- Lines a hole in the wall of a large clear acrylic ball, where a metal sleeve passes through to a rail inside.
- Hole: 22 mm, through a wall 12 mm thick. The acrylic cracks if metal bears on its edge, and oils or solvents craze it.
- Sleeve: 15 mm outside, on the hole's axis. It carries the screw's clamping force itself.
- Heat and drilling errors may shift the wall up to 1 mm sideways against the sleeve.
- A rubber washer, 15 by 28 mm, presses on the outer face of the wall; a soft cellular strip lies against the inner face. Neither may be held off the wall.
- Indoors, dry. 40 a year.

The bush has to keep metal off the acrylic and still let the wall move. I turn it from acetal rod, which is softer than the sleeve and slides dry, so nothing that could craze the wall is needed.

Outside it is 21.8 mm, an easy push into the 22 hole. The bore is 18 mm, which leaves 1.5 mm all round the 15 mm sleeve: more than the 1 mm of movement asked for. That leaves a wall of 1.9 mm, enough for a liner that carries no clamping force.

It is 12 mm long, the same as the acrylic, so its ends lie flush and both washer and strip reach the wall. A 0.5 mm chamfer on the outer edge of the inner end leads it into the hole.

The model, in CadQuery:

```python
"""Stud bush."""

import cadquery as cq

BAND_WALL = 12
STUD_HOLE = 22
CAP_SLEEVE = 15

BUSH_D, BUSH_BORE, BUSH_L = STUD_HOLE - 0.2, CAP_SLEEVE + 3, BAND_WALL  # it lies between strip and washer; the wide bore lets the acrylic grow across the sleeve with heat

bush = (
    cq.Workplane("XY")
    .circle(BUSH_D / 2)
    .extrude(-BUSH_L)
    .faces("<Z")
    .edges()
    .chamfer(0.5)
    .faces(">Z")
    .workplane()
    .hole(BUSH_BORE)
)

result = bush
```
